A battery lies across the hull of a firefighting robot, close to a water pipe. A wall is needed on each side of it, to keep leaks away and to carry the electronics shelf above.

Requirements, with heights from the hull floor:
- Hull: steel, flat floor. It is 346 mm wide inside up to 110 mm, where its sides step outward. Just above the step, at 117 mm, it is 420 mm wide, and at 198 mm it is 412 mm wide.
- Battery: 18 kg, 185 mm long between the two walls, with 1.5 mm to spare at each. On a slope it leans on a wall with 75 N.
- Shelf: its underside is at 198 mm. It is held by two M5 screws per wall, 176 mm apart, 17 mm from the wall's battery side and away from the battery.
- The shelf also holds the battery down. A jolt can lift it with 1,250 N, shared by both walls.
- The shelf must come off from above with nobody reaching underneath.
- Quantity: 12 a year.

One folded sheet is to do both jobs: a wall 198 mm high and a 25 mm flange at its top, turned away from the battery so that the battery can lift out. I cut it from 3 mm mild steel, which welds to the hull, and fold it once.

Its lower part is 345.4 mm wide, so below the step it drops between the hull sides with 0.3 mm at each end. A sheet of that width all the way up leaves 33 to 37 mm open at each end above the step, and spray can get round it to the battery. So from 118 mm up the sheet is wider, flange included: by 36 mm at each end there, tapering to 32 mm at the top. That leaves 1 to 1.5 mm to the step and to the hull's upper sides. The sheet goes in before those upper sides, and is sealed to the hull along its foot and ends. The flange has two 6.4 mm holes for M5 clinch nuts, 88 mm either side of the middle. The nuts stay in place, so the screws work from above.

In a jolt each screw pulls with 1,250 / 4 = 313 N, 14 mm from the wall. If only 50 mm of flange helps at each screw, the stress is 313 × 14 / 75 = 58 MPa, a quarter of the yield strength.

CAD program (build123d, mm):

```python
"""Bulkhead. Walls the battery off from the feed pipe and carries the shelf"""

import math
from build123d import *

CLINCH = {4: (5.4, 7.9), 5: (6.4, 8.7)}  # hole and body of a clinch nut
SIDES = (1, -1)  # right, left
HULL_T = 3
FLOOR_Z = 135
BELLY_HALF = 176
BATTERY = (336, 185, 190)
PAD_SET = 4
SHELF_SCREW_X = 88
SHELF_Z = FLOOR_Z + BATTERY[2] + 2 * PAD_SET
BULKHEAD_T = 3
BULKHEAD_FLANGE = 25
BULKHEAD_SCREW = 17
WING_FROM = 118  # just above the hull's step, where the sheet widens
WING_REACH = (36, 32)  # how much wider it is at each end, there and at the top
WING_ROUND = 6  # follows the bend of the hull's step


def sin(a):
    return math.sin(math.radians(a))


def cos(a):
    return math.cos(math.radians(a))


def outline(*points):
    """A face through (x, y) corners; a third number rounds that corner, or chamfers it if negative."""
    spots, stops = [Vector(*p[:2]) for p in points], []
    for k, (p, here) in enumerate(zip(points, spots)):
        back, on = (spots[k - 1] - here).normalized(), (spots[(k + 1) % len(spots)] - here).normalized()
        size, half = p[2] if len(p) > 2 else 0, back.get_angle(on) / 2
        cut = size * cos(half) / sin(half) if size > 0 else -size
        crown = here + (back + on).normalized() * (size / sin(half) - size) if size > 0 else None
        stops.append((here + back * cut, crown, here + on * cut))
    edges = []
    for (start, crown, end), after in zip(stops, stops[1:] + stops[:1]):
        if (end - start).length > 1e-6:
            edges.append(Edge.make_line(start, end) if crown is None else Edge.make_three_point_arc(start, crown, end))
        if (after[0] - end).length > 1e-6:
            edges.append(Edge.make_line(end, after[0]))
    face = Face(Wire(edges))
    return face if face.normal_at().Z > 0 else -face


def folds(profile, t, plane, radius=None):
    """Sheet metal whose one face runs through the profile's corners on that plane, the metal to its left.
    Gives the flats as (plane, length), with x across and y along the profile, and the sections of the bends."""
    r, spots = radius or t, [Vector(*p) for p in profile]
    ways = [(b - a).normalized() for a, b in zip(spots, spots[1:])]
    lefts = [Vector(-w.Y, w.X) for w in ways]
    backs, bends = [0], []
    for k in range(1, len(ways)):
        half, left = ways[k - 1].get_angle(ways[k]) / 2, ways[k - 1].cross(ways[k]).Z > 0
        near, far = (r + t, r) if left else (-r, -r - t)
        backs.append(abs(near) * sin(half) / cos(half))
        centre = spots[k] - ways[k - 1] * backs[-1] + lefts[k - 1] * near
        rays = lefts[k - 1], (lefts[k - 1] + lefts[k]).normalized(), lefts[k]
        one, other = ([centre - ray * size for ray in rays] for size in (near, far))
        bends.append(plane * Face(Wire([Edge.make_three_point_arc(*one), Edge.make_line(one[2], other[2]),
                                        Edge.make_three_point_arc(*other[::-1]), Edge.make_line(other[0], one[0])])))
    backs.append(0)
    flats = [(Plane(plane.from_local_coords(spots[k] + ways[k] * backs[k]), plane.z_dir, plane.x_dir * lefts[k].X + plane.y_dir * lefts[k].Y),
              (spots[k + 1] - spots[k]).length - backs[k] - backs[k + 1]) for k in range(len(ways))]
    return flats, bends


def strip(width, length):
    return outline((-width / 2, 0), (width / 2, 0), (width / 2, length), (-width / 2, length))


width = 2 * (BELLY_HALF - HULL_T) - 0.6
flats, bends = folds([(0, 0), (0, SHELF_Z - FLOOR_Z), (-BULKHEAD_FLANGE, SHELF_Z - FLOOR_Z)], BULKHEAD_T, Plane.YZ)
(wall, high), (flange, deep) = flats
low, top = [width / 2 + reach for reach in WING_REACH]
end = [(width / 2, 0), (width / 2, WING_FROM, WING_ROUND), (low, WING_FROM), (top, high)]
with BuildPart() as bulkhead:
    extrude(wall * outline(*end, *[(-p[0], *p[1:]) for p in end[::-1]]), BULKHEAD_T)
    extrude(flange * strip(2 * top, deep), BULKHEAD_T)
    extrude(bends[0], top, both=True)
    with Locations([(s * SHELF_SCREW_X, -BULKHEAD_SCREW, SHELF_Z - FLOOR_Z) for s in SIDES]):
        Hole(CLINCH[5][0] / 2, 2 * BULKHEAD_T)

result = bulkhead.part
```
